- This part anchors a turning camera head to a car's chassis plate. A servo hangs shaft down above it and turns itself about a fixed horn.
- Datum: the pan axis on the plate's top; x across the car, z up.
- Plate: 1.6 mm thick, M3 holes at (±13, ±15), 6 mm access hole on the axis.
- The nylon cross horn is 1.8 mm thick. Its long arms reach x ±16.7 and are about 5.3 mm wide at 10 mm out; the short ones reach y ±8.4. It has screw holes at x ±7.5. Its underside is at z 3, and an M2 screw with a 4 mm head holds it to the servo from below.
- The servo's case sweeps at z 9.8. Its nose hangs to z 7, within 8.6 mm of the axis.
- Sensor nuts begin at x ±17.25.
- Servo stall: 0.147 N m. Yearly need: 6,000.

The servo's whole reaction comes down through the horn, so the base must key it and not leave the twist to two small screws. I mould a 33 x 37 x 3 mm nylon plate with a 22 mm ring on top. Two notches in the ring hold the long arms. At stall each notch takes 0.147 / 0.0207 = 7 N.

The ring rises to z 9.5, 0.3 mm under the turning case. Its bore is over 19 mm, so the servo's nose turns freely inside. The plate's edge stays 0.75 mm from the sensor nuts.

Underneath, the plate is hollowed to a 1.5 mm skin, with full-height pads left round the screws so they don't bend it. The M3 holes are countersunk. Two 1.2 mm pilots take the horn's screws, and a 5.5 mm hole passes the M2 head and the driver.

The part in FreeCAD (millimetres):

```python
"""Head base."""

import math
import FreeCAD as App
import Part
from FreeCAD import Vector

DRAFT = 1
PIN_DRAFT = 0.5
M3_CLEAR = 3.2
CROSS_SCREW = 7.5
BASE_W, BASE_L, BASE_H, BASE_WALL, BASE_HOLES = 33, 37, 3, 1.5, (26, 30)
RING_D, RING_H, SUNK_HEAD_D = 22, 6.5, 5.6


def boss(spots, d, z0, z1, draft=PIN_DRAFT):
    """Round bosses or holes, d across at z0 and narrowing toward z1."""
    height = abs(z1 - z0)
    axis = Vector(0, 0, math.copysign(1, z1 - z0))
    end_r = d / 2 - height * math.tan(math.radians(draft))
    solids = []
    for x, y in spots:
        if draft:
            solids.append(Part.makeCone(d / 2, end_r, height, Vector(x, y, z0), axis))
        else:
            solids.append(Part.makeCylinder(d / 2, height, Vector(x, y, z0), axis))
    return solids


def lead_in(spots, d, z, into, size):
    """A chamfer on the mouth, at z, of holes that run on in the sense of into."""
    return boss(spots, d + 2 * size, z, z + math.copysign(size, into), 45)


def rectangle(xs, ys, z, r=0.0):
    """A rectangular wire between the limits xs and ys at z, with corners of radius r."""
    (x0, x1), (y0, y1) = xs, ys
    if not r:
        corners = [Vector(x0, y0, z), Vector(x1, y0, z), Vector(x1, y1, z), Vector(x0, y1, z)]
        return Part.makePolygon(corners + corners[:1])
    centres = [(x1 - r, y1 - r), (x0 + r, y1 - r), (x0 + r, y0 + r), (x1 - r, y0 + r)]
    arcs = [Part.makeCircle(r, Vector(x, y, z), Vector(0, 0, 1), 90 * i, 90 * (i + 1))
            for i, (x, y) in enumerate(centres)]
    edges = []
    for arc, following in zip(arcs, arcs[1:] + arcs[:1]):
        start = arc.valueAt(arc.LastParameter)
        end = following.valueAt(following.FirstParameter)
        edges += [arc, Part.makeLine(start, end)]
    return Part.Wire(edges)


def pad(xs, ys, z0, z1, draft, r=0.0):
    """A rectangular pad or pocket between the limits xs and ys at z0, narrowing toward z1."""
    less = abs(z1 - z0) * math.tan(math.radians(draft))
    start = rectangle(xs, ys, z0, r)
    end = rectangle((xs[0] + less, xs[1] - less), (ys[0] + less, ys[1] - less), z1, r - less if r else 0)
    return Part.makeLoft([start, end], True, True)


def both(half):
    return -half, half


BASE_SCREWS = [(x, y) for x in both(BASE_HOLES[0] / 2) for y in both(BASE_HOLES[1] / 2)]
CROSS_SCREWS = [(x, 0) for x in both(CROSS_SCREW)]

under = BASE_H - BASE_WALL
ring = boss([(0, 0)], RING_D, BASE_H, BASE_H + RING_H, DRAFT)[0]
ring = ring.cut(boss([(0, 0)], RING_D - 2.6, BASE_H + RING_H, BASE_H)[0])
ring = ring.cut(pad(both(RING_D), both(2.9), BASE_H + RING_H, BASE_H, DRAFT))   # notches that key the horn

base = pad(both(BASE_W / 2), both(BASE_L / 2), 0, BASE_H, DRAFT, r=3)
# hollow underneath
hollow = Part.makeBox(BASE_W - 2 * BASE_WALL, BASE_L - 2 * BASE_WALL, under,
                      Vector(BASE_WALL - BASE_W / 2, BASE_WALL - BASE_L / 2, 0))
for post in boss(BASE_SCREWS, 2 * 3.2, 0, under, 0) + boss(CROSS_SCREWS, 2 * 2, 0, under, 0):
    hollow = hollow.cut(post)
base = base.cut(hollow)
base = base.fuse(ring).removeSplitter()

holes = boss(BASE_SCREWS, M3_CLEAR + 0.1, 0, BASE_H, 0)
holes += boss([(0, 0)], 5.5, 0, BASE_H)
holes += lead_in(BASE_SCREWS, M3_CLEAR, BASE_H, -1, (SUNK_HEAD_D - M3_CLEAR) / 2)
holes += boss(CROSS_SCREWS, 1.2, 0, BASE_H, 0)
for hole in holes:
    base = base.cut(hole)

result = base.removeSplitter()
Part.show(result)
```
